Each scrubbing disc of a window cleaning robot hangs on a short vertical shaft that brings it 1.15 N m at 70 rpm, and 2 N m when the disc jams. Taking the lower bearing's underside as zero and up as positive, two 6 x 13 x 5 mm ball bearings (inner rings 8.2 mm across) sit at 0 to 5 and 10.5 to 15.5; above them come a 0.5 mm shim and a 5 mm thick steel gear at 16 to 21, and the gear case's ceiling is at 24. Below, the disc's plastic hub has a socket for the shaft from -1.3 down to a floor at -9.5, and an M3 screw comes up 3.5 mm through that floor. The lower end is in damp air, the disc must come off for service, and 100,000 shafts are needed a year.

Damp air and a ground bearing fit call for stainless steel; 303 turns and taps easily. The shaft is turned from bar, its flats are milled and its 6 mm journal is ground.

The lower end is a 10 mm collar with two flats 7 mm apart, because the hub is plastic. At 2 N m they press on it with about 15 MPa on average, and twice that at the edges. An M3 thread, 5.5 mm deep, takes the disc's screw.

Above the collar an 8 mm shoulder, 0.6 mm high, bears on the inner ring alone. A 5.7 mm relief beside it lets the grinding wheel run out and the ring seat square. 

The gear drives the shaft through one flat, 2.2 mm from the axis. The 5.2 mm core left there is the weakest section: 16 x 2/(π x 0.0052³) = 72 MPa. A clip in a 4 mm groove holds the gear down with 0.25 mm of play, and the shaft ends at 23.2, under the ceiling.

The model, in FreeCAD:

```python
"""Output shaft. Heights are from the window glass: the lower bearing's underside, zero in the brief, is at z = 19.5."""

import FreeCAD as App
import Part
from FreeCAD import Vector

WHEEL_TOP = 20
WHEEL_WALL = 1.8
HUB_TOP = WHEEL_TOP - WHEEL_WALL
BEARING_BORE = 6
TUBE_Z = 19.5
TUBE_TOP = 35
SHIM_T = 0.5
GEAR_W = 5
GEAR_Z = TUBE_TOP + SHIM_T
SHAFT_Z, SHAFT_TOP, COLLAR_D, COLLAR_FLATS, SHAFT_FLAT = 10, 42.7, 10, 7, 2.2
SHOULDER_D, SHOULDER_Z = 8, TUBE_Z - 0.6                                    # it bears on the inner ring alone
COLLAR_FLATS_TOP, SHAFT_FLAT_Z, RELIEF_D = HUB_TOP + 0.3, GEAR_Z - 0.3, 5.7
SHAFT_TAP, SHAFT_DRILL = 5.5, 7                                             # M3 for the wheel screw
CLIP_Z, CLIP_D, CLIP_T = GEAR_Z + GEAR_W + 0.25, 4, 0.7                     # DIN 6799 groove


def section(corners):
    """A face through corners (u, v)."""
    points = [Vector(u, 0, v) for u, v in corners]
    return Part.Face(Part.makePolygon(points + points[:1]))


r, collar = BEARING_BORE / 2, COLLAR_D / 2
shaft = section([(0, SHAFT_Z), (collar - 0.4, SHAFT_Z), (collar, SHAFT_Z + 0.4), (collar, SHOULDER_Z), (SHOULDER_D / 2, SHOULDER_Z), (SHOULDER_D / 2, TUBE_Z),
                 (RELIEF_D / 2, TUBE_Z), (RELIEF_D / 2, TUBE_Z + CLIP_T), (r, TUBE_Z + CLIP_T),
                 (r, CLIP_Z), (CLIP_D / 2, CLIP_Z), (CLIP_D / 2, CLIP_Z + CLIP_T + 0.05),
                 (r, CLIP_Z + CLIP_T + 0.05), (r, SHAFT_TOP - 0.3), (r - 0.3, SHAFT_TOP), (0, SHAFT_TOP)])
shaft = shaft.revolve(Vector(0, 0, 0), Vector(0, 0, 1), 360)

# Two flats for the wheel, one for the gear
for x in (COLLAR_FLATS / 2, -COLLAR_FLATS / 2 - 2):
    shaft = shaft.cut(Part.makeBox(2, COLLAR_D, COLLAR_FLATS_TOP - SHAFT_Z, Vector(x, -collar, SHAFT_Z)))
shaft = shaft.cut(Part.makeBox(2, COLLAR_D, SHAFT_TOP - SHAFT_FLAT_Z, Vector(SHAFT_FLAT, -collar, SHAFT_FLAT_Z)))

# M3 for the wheel screw
bottom = Vector(0, 0, SHAFT_Z)
shaft = shaft.cut(Part.makeCylinder(3 / 2, SHAFT_TAP, bottom))
shaft = shaft.cut(Part.makeCylinder(2.5 / 2, SHAFT_DRILL, bottom))
shaft = shaft.cut(Part.makeCone(3 / 2 + 0.2, 3 / 2, 0.2, bottom))

result = shaft.removeSplitter()
Part.show(result)
```
